Installers punch wires into terminal blocks on a 1.6 mm circuit board, which stands on six standoffs over a steel floor. This part keeps the board from bending.

Positions in mm: x from the board's centre, y back from the front plate's rear face.

- Gap between floor and board: 8.5. The board spans x = ±69.5 and y = 2.2 to 62.2.
- Eight blocks, feet 7 x 33.6, centred at y = 45.4 and x = -65 to 54 in steps of 17. A blow is up to 150 N on any one.
- Soldered tails stick out 1.2 below the board: on each block's centre line, and under the jacks from y = 5.9 to 20.2.
- The jacks' front also needs support, ahead of those tails.
- Standoffs, 4.2 in diameter: x = -56.5, -22.5, 28.5, 62.5 at y = 29; x = -39.5, 45.5 at y = 50.
- The floor's front bend ends at y = 3.0.
- Flame class V-0; 60,000 a year.

The blow should go straight down into the floor, so this is a flat deck with upright ribs, moulded in PC-ABS V0.

Two ribs stand under each block, 5 mm apart between centres. The 3.6 mm between them leaves the soldered tails free. Each is 1.4 mm thick and 32 mm long, tapered 0.6° to leave the mould, so about 1.25 mm at the top. Spread over their whole length, 150 N gives 150 / (2 × 1.25 × 31.85) = 1.9 MPa. But the tool strikes one wire at a time: if only 5 mm of each rib carries the blow, they see 150 / (2 × 1.25 × 5) = 12 MPa, still well under the 50 MPa or so at which PC-ABS yields.

One more rib runs across at y = 4.4, ahead of the first tails, and carries the jacks' front.

The ribs end 0.25 mm under the board, to keep the support from lifting it off its standoffs. The floor's sheet and the standoffs' length each vary by about 0.1 mm and the moulding by 0.05, which makes 0.25 mm together; with a gap of 0.05 mm the ribs could stand 0.2 mm too high. The board gives by 0.25 mm before they take a blow, and by up to 0.5 mm where the errors all fall the other way. The deck is 1.5 mm thick and starts at y = 3.2, clear of the floor's bend. Holes of 4.6 mm drop over the standoffs and locate it; board and floor then shut it in, with no fastener. The ribs have 0.4 mm fillets round their feet.

CAD program (CadQuery, mm):

```python
"""Board support. x is as in the brief; y runs forward, so the brief's y is negative here; z = 0 is the floor's upper face."""

import cadquery as cq

PORT_PITCH = 17
LANE_SHIFT = 3
PORT_X = [(n - 3.5) * PORT_PITCH for n in range(8)]
BASE_T = 1.5
BOARD_W = 139
BOARD_REAR = -62.2
STANDOFF_H = 10
BOARD_SCREWS = [(PORT_X[n] + LANE_SHIFT, y) for y, lanes in ((-29, (0, 2, 5, 7)), (-50, (1, 6))) for n in lanes]
SUPPORT_T, SUPPORT_FRONT, SUPPORT_HOLE, SUPPORT_PLAY = 1.5, -3.2, 4.6, 0.25
RIB_T, RIB_L, RIB_SPAN, RIB_ROOT, FRONT_RIB_Y = 1.4, 32, 5, 0.4, -4.4
DRAFT = 0.6
BLOCK_Y = -45.4
BLOCK_X = LANE_SHIFT - PORT_PITCH / 2

height = STANDOFF_H - BASE_T - SUPPORT_PLAY  # the play covers the spread of sheet, standoffs and moulding

plate = (
    cq.Workplane("XY")
    .moveTo(0, (SUPPORT_FRONT + BOARD_REAR) / 2)
    .rect(BOARD_W, SUPPORT_FRONT - BOARD_REAR)
    .extrude(SUPPORT_T)
    .edges("|Z")
    .fillet(SUPPORT_T)
    .pushPoints(BOARD_SCREWS)
    .circle(SUPPORT_HOLE / 2)
    .cutThruAll()
)

ribs = (
    cq.Workplane("XY", origin=(0, 0, SUPPORT_T))
    .pushPoints([(x + BLOCK_X + side * RIB_SPAN / 2, BLOCK_Y) for x in PORT_X for side in (-1, 1)])
    .rect(RIB_T, RIB_L)
    .moveTo(0, FRONT_RIB_Y)
    .rect(BOARD_W - 4 * SUPPORT_T, RIB_T)
    .extrude(height - SUPPORT_T, taper=DRAFT)
)

# Rib feet: the straight edges on the deck, inside the plate's outline
feet = cq.selectors.BoxSelector(
    (-BOARD_W / 2 + 0.1, BOARD_REAR + 0.1, SUPPORT_T - 0.1),
    (BOARD_W / 2 - 0.1, SUPPORT_FRONT - 0.1, SUPPORT_T + 0.1),
)
result = plate.union(ribs).edges("%LINE").edges(feet).fillet(RIB_ROOT)
```
